Grease from a robot joint's gear must not reach its dry brake, nor brake dust the gear. A cover closes the brake on the gear side. Distances are from the housing floor behind the brake.

- Carried by the brake's magnet body: 29.8 mm diameter, from 0 to 4.09 mm.
- Armature: 29.4 mm diameter, from 4.74 to 5.94 mm when closed, with 28.2 mm teeth to 7.04 mm. During assembly it must not fall off its guide pins, which end at 6.0 mm.
- Brake wheel: 28 mm diameter, turning, ends at 7.6 mm. Its hub's flange, 22.4 mm, ends at 8.1 mm.
- Hub neck: 18 mm, sealed by a lip seal 22 mm outside and 0.7 mm thick.
- A 26.4 mm disc turns at 9.35 mm.
- Around it all: a 31.6 mm gear sleeve that bends inward by up to 0.25 mm.
- No room for screws. 1,500 a year.

With no room for screws, the cup is pressed onto the magnet body, 0.08 mm tight at nominal size. That stretches its wall by 0.08/29.8, about 190 MPa in aluminium, so I chose the strong alloy 7075-T6. But this pull lasts and runs across the bar's grain, where 7075-T6 can crack by stress corrosion above about 100 MPa. Before the cup is made, the temper must change to 7075-T73, which resists this and yields only at about 390 MPa. It is turned from bar.

The outside is 30.6 mm, which leaves about 0.25 mm to the gear sleeve where it bends inward. The wall over the magnet body is then 0.44 mm. The mouth flares so that the press starts straight.

Inside, the bore steps down to 28.7 mm, 0.4 mm below the closed armature. The armature can drop onto this step but not off its pins, and in normal running it never touches it. The wheel has 0.35 mm of room all round.

The 0.7 mm floor holds the lip seal. It clears the hub's flange by 0.3 mm and the turning disc by 0.25 mm.

CAD program (OpenSCAD, mm):

```openscad
// Brake cup. With its seal it keeps the brake dry and the brake's dust out of the gear. Its step keeps the armature on the guide pins during assembly.
// In the finished solid z = 0 is the cup's face on the gear side, 9.1 mm from the housing floor, and z rises toward that floor.
// The Z_ levels below count the same way, but from the joint's output end: the cup's face is at 35.1 and the housing floor at 44.2.

$fn = 180;

EDGE = 0.15;
LEAD_IN = 0.3;
Z_TEETH = 30.9;
Z_DIAPHRAGM = 43.7;
WAVE_BEARING_W = 3.5;
Z_CAM = Z_TEETH + 0.1;
CAM_W = WAVE_BEARING_W + 0.05;
Z_CAM_TOP = Z_CAM + CAM_W;
SLINGER_T = 0.3;
Z_FLOOR = Z_DIAPHRAGM + 0.5;
WHEEL_T = 0.91;
DOG_H = 1.1;
CLUTCH_T = 0.5;
Z_BRAKE_HUB = Z_CAM_TOP + SLINGER_T;
CUP_D = 30.6;
CUP_BORE = 28.7;
CUP_FLOOR = 0.7;
CUP_SEAL_D = 22;
CUP_PRESS = 0.08;
Z_CUP = Z_BRAKE_HUB + 0.25;
Z_WHEEL = Z_CUP + CUP_FLOOR + 0.3 + CLUTCH_T;
Z_DISC = Z_WHEEL + WHEEL_T;
DOG_BITE = 0.35;
SEAT_RING_H = DOG_H - DOG_BITE;
Z_ARMATURE = Z_DISC + SEAT_RING_H;
Z_CUP_STEP = Z_ARMATURE - 0.4;
BRAKE_D = 29.8;

// The turned outline: radius and level, chamfers included.
CUP = [
    [CUP_SEAL_D / 2, Z_CUP + EDGE],
    [CUP_SEAL_D / 2 + EDGE, Z_CUP],
    [CUP_D / 2 - LEAD_IN, Z_CUP],
    [CUP_D / 2, Z_CUP + LEAD_IN],
    [CUP_D / 2, Z_FLOOR],
    [(BRAKE_D + LEAD_IN) / 2, Z_FLOOR],
    [(BRAKE_D - CUP_PRESS) / 2, Z_FLOOR - 2 * LEAD_IN],
    [(BRAKE_D - CUP_PRESS) / 2, Z_CUP_STEP],
    [CUP_BORE / 2, Z_CUP_STEP],
    [CUP_BORE / 2, Z_CUP + CUP_FLOOR],
    [CUP_SEAL_D / 2, Z_CUP + CUP_FLOOR]
];

module cup() {
    rotate_extrude()
        translate([0, -Z_CUP])
            polygon(CUP);
}

cup();
```
